Each rear corner of a 466 kg indoor robot stands on a bought swivel caster, and this part carries the caster. Take the point on the floor under the swivel as datum. The caster's flange is 80 mm square with its top at 100 mm height and four M8 holes on a 60 mm square; its wheels sweep a radius of 64 mm.

The robot's base plate is 7.94 mm thick, with its top at 30 mm and a 140 mm hole round the swivel for the wheels. A cross wall stands 73 mm towards the robot's middle. The body's side is 86 mm outboard, and its corner, of 61 mm inside radius, begins 30 mm past the swivel, away from the wall. An equipment tray lies on top, held by M6 posts at two points: 52 mm outboard and 54 mm towards the wall, and 52 mm inboard and 31 mm away from it. Left and right corners are mirrored. If the other rear caster hangs over a dip while the robot brakes in reverse, this one takes 2.6 kN. Fifty are needed a year.

The caster has to swivel freely under a support that stands on the base plate, which suggests an inverted U. I bend it from 7.94 mm S235, laser-cut, and weld it to base plate and wall. The legs are 142 mm apart inside, 7 mm clear of the sweeping wheels.

With 2,600 N in the middle of a 150 mm span, the top sees at most 98 N m. Over its 123 mm length that is about 75 MPa, a third of yield, and the same thickness gives the M8 screws six turns of thread without nuts.

The bridge runs from the wall to 50 mm past the swivel, where the rounded body corner still leaves nearly 4 mm beside the outer leg. One tenon on each leg places it for welding. The caster and post holes are drilled and tapped after welding, so heat doesn't shift them. I put in four post holes, not two, so that one piece fits both corners.

CAD program (FreeCAD, mm):

```python
"""Caster bridge. Its origin lies on the floor under the caster's swivel."""

import FreeCAD as App
import Part
from FreeCAD import Vector

T_WALL = 6.35
T_PLATE = 7.94
CASTER_H = 100
BULKHEAD_Y = 262
TRAY_Z = CASTER_H + T_PLATE
LEDGE_POSTS = [(-252, -281), (252, -281), (-148, -366), (148, -366)]
BASE_Z = 30
CASTER_X = 200
CASTER_Y = 335
CASTER_PITCH = 60
BRIDGE_SPAN = 142
BRIDGE_END = 385
BRIDGE_R = 12
LEG_Y, LEG_TENON = (BULKHEAD_Y + BRIDGE_END) / 2, (47, 14)  # middle of a leg; its tenons: from the middle, width


def pair(x, y):
    return [(-x, y), (x, y)]


def four(x, y):
    return pair(x, -y) + pair(x, y)


def both(points):
    return [p for x, y in points for p in pair(x, y)]


def arch(width, top, r):
    """A block as long as the bridge, from the base plate up to top, its two long upper edges rounded."""
    block = Part.makeBox(width, BRIDGE_END - BULKHEAD_Y, top - BASE_Z,
                         Vector(-width / 2, CASTER_Y - BRIDGE_END, BASE_Z))
    edges = [e for e in block.Edges
             if e.CenterOfMass.z > top - 0.01 and abs(e.CenterOfMass.x) > width / 2 - 0.01]
    return block.makeFillet(r, edges)


def tenons(points, x, y):
    """Tenons that stand in the base plate."""
    return [Part.makeBox(x, y, T_WALL, Vector(px - x / 2, py - y / 2, BASE_Z - T_WALL)) for px, py in points]


def holes(points, d):
    """Drills through the top of the bridge."""
    return [Part.makeCylinder(d / 2, T_PLATE + 2, Vector(x, y, CASTER_H - 1)) for x, y in points]


BRIDGE_POSTS = both([(x - CASTER_X, y + CASTER_Y) for x, y in LEDGE_POSTS if x > 0])  # for both hands, so that one bridge fits both rear corners
CASTER_SCREWS = four(CASTER_PITCH / 2, CASTER_PITCH / 2)

leg = (BRIDGE_SPAN + T_PLATE) / 2
bridge = arch(BRIDGE_SPAN + 2 * T_PLATE, TRAY_Z, BRIDGE_R + T_PLATE)
bridge = bridge.cut(arch(BRIDGE_SPAN, CASTER_H, BRIDGE_R))
bridge = bridge.fuse(tenons(pair(leg, CASTER_Y - LEG_Y + LEG_TENON[0]), T_PLATE, LEG_TENON[1])).removeSplitter()
bridge = bridge.cut(holes(CASTER_SCREWS, 8) + holes(BRIDGE_POSTS, 6))

result = bridge
Part.show(result)
```
